This is the right wall of a small humanoid robot's chest, four a year; it stands on a shelf and carries the shoulder servo, which stalls at 7.3 N m. Measured from the shelf's top under the shoulder axis, that axis is 79 mm up, and the servo's M2.5 holes lie 18 and 40 mm ahead of it at ±17.3 mm and 45.3 mm ahead at ±11 mm, round a 28 mm horn and a raised panel 27 mm wide that reaches 41.5 mm ahead; a front post takes M3 screws 66.5 mm ahead at heights 12, 26.5, 41, 55.5 and 70, a handle bracket that lifts with 100 N has M2.5 screws at (52, 71.5), (88, 73) and (88, 44) behind, a top panel has one at (39, 83), and a rear cover needs M2.5 threads 98 mm behind at 38 and 68. The covers' inner faces are 77 mm ahead and 104 mm behind with 2 mm bend radii, cooling air must get in, and the outer face stays flush round the shoulder because the arm turns close by.

Everything here lies in one plane, so the wall is a flat 3 mm plate of 6061-T6, routed, then drilled and countersunk. No tool is needed for four a year.

The shoulder is the main load. Shared by six screws, 7.3 N m puts about 76 N on the furthest one, or 23 MPa in an M2.5. Their heads are countersunk, so the face stays flush where the arm turns. One window clears both the horn and the raised panel.

Two openings of 24.5 × 21 mm behind the shoulder let air in. Ahead of them a 55 × 37 mm opening keeps an X of 4.5 mm bars, which braces it against shear while the air still passes.

The front and rear edges stop 2 mm short of the covers' inner faces, so they clear the bend radii. The rear cover's two M2.5 threads are cut straight into the plate; 3 mm gives more than six turns.

The part in build123d (millimetres):

```python
"""Right side plate, drawn as the left one and mirrored at the end.

The origin is the middle between the hips, 102 below the shelf's top and 9 behind the shoulder axis.
In the result x runs forward and y up, and the outer face lies on z = 3.
"""

import math
from collections import namedtuple
from build123d import *

SHOULDER_X, SHOULDER_Z = -9, 181  # torso sizes count from the middle between the hips
PLATE = 3  # flat plates, 6061
SHEET = 2  # bent and light plates
BEND_R = 2
CORNER_R = 2  # corners of routed plates, unless another radius is given
CLEARANCE = {2: 2.4, 2.5: 2.9, 3: 3.4, 4: 4.5}  # ISO 273, medium
TAP_DRILL = {2: 1.6, 2.5: 2.05, 3: 2.5, 4: 3.3}
SINK_D = {2: 4.5, 2.5: 5.6, 3: 6.7}  # heads of ISO 10642
THREAD_DEPTH, TAP_RUN_OUT = 8, 2  # blind tapped holes
Servo = namedtuple("Servo", "name width nose tail flange horn circle thread side rows end_x end_y panel_w panel_end socket")
LARGE = Servo("Large servo", 40.2, 15, 50.1, 20, 28, 22, 2.5, 17.3, (4, -18, -40), 11, -45.3, 27, 41.5, 29)
MEDIUM = LARGE._replace(name="Medium servo", nose=13, tail=48.1, flange=17.5)
HORN_RISE = 6
WINDOW_GAP = 0.3
YAW_SHIM = 1
FLOOR_Z = 52  # underside of the pelvis floor
FLOOR_TOP = FLOOR_Z + PLATE
SEAT_T, CAP_T = YAW_SHIM + HORN_RISE - PLATE, 5  # under and over a yaw servo
YAW_Z = FLOOR_TOP + SEAT_T + MEDIUM.flange
SHELF_Z = YAW_Z + MEDIUM.flange + CAP_T
SHELF_TOP = SHELF_Z + PLATE
CHEST_X, BACK_X = -88, 97
CHEST_TOP, SIDE_TOP, BACK_TOP, BACK_LOW = 180, 202, 174, 112
FRONT_POST_X, REAR_POST_X = -75.5, 79
CHEST_SCREWS = [114 + 14.5 * k for k in range(5)]
BACK_SCREW_X = 89
BACK_SCREWS = (140, 170)
EAR_SCREWS = [(43, 173.5), (REAR_POST_X, 175), (REAR_POST_X, 146)]
CROSS_AT, CROSS_W, CROSS_H, CROSS_BAR = (-35.5, 133), 55, 37, 4.5
WINDOWS_X, WINDOW_Z, WINDOW_W, WINDOW_H = (15.5, 50), 128, 24.5, 21
PANEL_SCREW = (30, 185)
DOWN = (Align.CENTER, Align.CENTER, Align.MAX)


def turned(points, angle, origin=(0, 0)):
    c, s = math.cos(math.radians(angle)), math.sin(math.radians(angle))
    return [(origin[0] + x * c - y * s, origin[1] + x * s + y * c) for x, y in points]


def belt(*wheels):
    """The outline that a belt takes round circles (x, y, r), counter-clockwise; a negative radius is a hollow."""
    spans = []
    for (x0, y0, r0), (x1, y1, r1) in zip(wheels, wheels[1:] + wheels[:1]):
        a = math.atan2(y1 - y0, x1 - x0) - math.asin((r1 - r0) / math.hypot(x1 - x0, y1 - y0))
        out = Vector(math.sin(a), -math.cos(a))
        spans.append((Vector(x0, y0) + out * r0, Vector(x1, y1) + out * r1))
    edges = []
    for (start, end), (onward, _) in zip(spans, spans[1:] + spans[:1]):
        edges.append(Edge.make_line(start, end))
        if (onward - end).length > 1e-6:
            edges.append(Edge.make_tangent_arc(end, end - start, onward))
    return Face(Wire(edges))


def rounded(corners, r=CORNER_R):
    """A polygon, counter-clockwise, with its corners rounded; a third number is that corner's own radius."""
    wheels = []
    for before, corner, after in zip(corners[-1:] + corners[:-1], corners, corners[1:] + corners[:1]):
        here, radius = Vector(corner[:2]), corner[2] if len(corner) > 2 else r
        a, b = (Vector(before[:2]) - here).normalized(), (Vector(after[:2]) - here).normalized()
        centre = here + (a + b).normalized() * (radius / math.sin(math.radians(a.get_angle(b)) / 2))
        wheels.append((centre.X, centre.Y, math.copysign(radius, b.cross(a).Z)))
    return belt(*wheels)


def case_holes(servo, rows, end=True):
    """The last rows of flange holes, and the two at the tail."""
    return [(k * servo.side, y) for y in servo.rows[-rows:] for k in (-1, 1)] + [(k * servo.end_x, servo.end_y) for k in (-1, 1) if end]


def servo_window(servo):
    """Room for a servo's horn and raised panel."""
    with BuildSketch() as window:
        Circle(servo.horn / 2 + 2 * WINDOW_GAP)
        RectangleRounded(servo.panel_w + 2 * WINDOW_GAP, servo.panel_end + WINDOW_GAP, 3 + WINDOW_GAP, align=(Align.CENTER, Align.MAX))
    return window.sketch


def holes(face, points, thread, d=None):
    with Locations(face), Locations(*points):
        Hole((d or CLEARANCE[thread]) / 2)


def sunk_holes(face, points, thread, depth=None):
    with Locations(face), Locations(*points):
        CounterSinkHole(CLEARANCE[thread] / 2, SINK_D[thread] / 2, depth, counter_sink_angle=90)


def tapped_holes(face, points, thread, through=None):
    """Through a wall of the given thickness, or else blind."""
    with Locations(face), Locations(*points):
        Cylinder(thread / 2, through or THREAD_DEPTH, align=DOWN, mode=Mode.SUBTRACT)
        if not through:
            Cylinder(TAP_DRILL[thread] / 2, THREAD_DEPTH + TAP_RUN_OUT, align=DOWN, mode=Mode.SUBTRACT)


def top(z):
    return Location((0, 0, z))


SHOULDER_SCREWS = turned(case_holes(MEDIUM, 2), -90, (SHOULDER_X, SHOULDER_Z))


def make_left_side_plate():
    front, rear = CHEST_X + SHEET + BEND_R, BACK_X - SHEET - BEND_R
    w, h = CROSS_W / 2, CROSS_H / 2
    dx, dy = (CROSS_BAR / 2 * math.hypot(w, h) / size for size in (h, w))
    with BuildPart() as plate:
        with BuildSketch():
            add(rounded([(front, SHELF_TOP), (REAR_POST_X, SHELF_TOP), (REAR_POST_X, BACK_LOW), (rear, BACK_LOW), (rear, BACK_TOP), (88, BACK_TOP),
                         (33, SIDE_TOP), (-52, SIDE_TOP), (-77, CHEST_TOP), (front, CHEST_TOP)]))
            with Locations(Location((SHOULDER_X, SHOULDER_Z), -90)):
                add(servo_window(MEDIUM), mode=Mode.SUBTRACT)
            with Locations(*[(x, WINDOW_Z) for x in WINDOWS_X]):
                RectangleRounded(WINDOW_W, WINDOW_H, CORNER_R, mode=Mode.SUBTRACT)
            with Locations(Location(CROSS_AT, 0), Location(CROSS_AT, 180)):  # four triangles leave the X; their corners are round
                add(rounded([(dx, 0), (w, dy - h), (w, h - dy)], 1.6), mode=Mode.SUBTRACT)
                add(rounded([(0, dy), (w - dx, h), (dx - w, h)], 1.6), mode=Mode.SUBTRACT)
        extrude(amount=PLATE)
        sunk_holes(top(PLATE), SHOULDER_SCREWS + [PANEL_SCREW], 2.5)
        holes(top(PLATE), [(FRONT_POST_X, z) for z in CHEST_SCREWS], 3)
        holes(top(PLATE), EAR_SCREWS, 2.5)
        tapped_holes(top(PLATE), [(BACK_SCREW_X, z) for z in BACK_SCREWS], 2.5, PLATE)
    return plate.part


part = make_left_side_plate()

with BuildPart() as other:
    add(part)
    mirror(about=Plane.YZ, mode=Mode.REPLACE)

result = other.part
```
